This piece holds a drone's motor in the plastic pod at the end of an arm. 800 a year.

Datum: the pod's ledge, on the motor's axis; the arm lies toward −x.

- Pod: bore 28.4 mm at the ledge, opening to 28.6; the ledge is 26 mm inside. The rim is 10.2 mm above the ledge. Two M2 screws enter through the pod's sides along y, 2.5 mm above the ledge.
- Motor: 28 mm across, four M3 threads 4.8 mm deep, two on a 16 mm circle at 45° and 225°, two on a 19 mm circle at 135° and 315°. Its turning can starts 5.5 mm above its foot and must clear the rim. Its 4 mm shaft turns too and ends 1.2 mm below the foot; the shaft's clip, 6.8 mm across, reaches 0.2 mm below the foot.
- Three 2 mm leads come down through an 8 mm slot on the −x side, from 7.5 mm outward.
- Load: 11 N upward, 0.2 N m about the axis, vibration, a warm motor.

The can decides the thickness. With a 5 mm disc it starts 10.5 mm above the ledge, 0.3 mm over the pod's rim.

I mill it from 6061 bar: it needs firm threads in its edge, and aluminium stays tight beside a warm motor. The disc is 28.2 mm across, so the pod's bore centres it. The ledge can't hold it against thrust, so the two M2 side screws do. Each takes 5.5 N of lift and 0.2 / 0.0282 = 7 N from torque, about 9 N together, which is little for an M2. Their threads are 6 mm deep at mid-thickness.

The motor's screws come from below. Sinks 1.5 mm deep leave 3.5 mm under the heads, so an M3 x 8 enters the motor by 4.5 of its 4.8 mm. An 8 mm notch from the edge continues the motor's slot, so leads can be laid in sideways with their plugs on. An 8 mm eye opens the middle for the shaft's end and its clip, which turns with 0.6 mm to spare all round.

The model, in CadQuery:

```python
"""Motor mount."""

import math
import cadquery as cq

M3_FREE = 3.4
MOUNT_D = 28.2
MOUNT_T = 5
MOUNT_EYE = 8
MOUNT_NOTCH = (8, 8.5)
MOUNT_SINK = (6, 1.5)
MOUNT_TAP = 6
MOTOR_HOLES = [(r * math.cos(math.radians(a)), r * math.sin(math.radians(a))) for r, a in ((8, 45), (9.5, 135), (8, 225), (9.5, 315))]  # 16 x 19 motor base

width, root = MOUNT_NOTCH
notch = (
    cq.Workplane("XY")
    .center(-MOUNT_D, 0)
    .slot2D(2 * (MOUNT_D - root), width)
    .extrude(MOUNT_T)
)

part = (
    cq.Workplane("XY")
    .circle(MOUNT_D / 2)
    .circle(MOUNT_EYE / 2)
    .extrude(MOUNT_T)
    .cut(notch)
)
part = part.cut(cq.Workplane("XY").pushPoints(MOTOR_HOLES).circle(M3_FREE / 2).extrude(MOUNT_T))
part = part.cut(cq.Workplane("XY").pushPoints(MOTOR_HOLES).circle(MOUNT_SINK[0] / 2).extrude(MOUNT_SINK[1]))
for side in (-1, 1):
    part = part.cut(
        cq.Workplane("XZ", origin=(0, side * MOUNT_D / 2, MOUNT_T / 2))
        .circle(1)
        .extrude(side * MOUNT_TAP)
    )

result = part
```
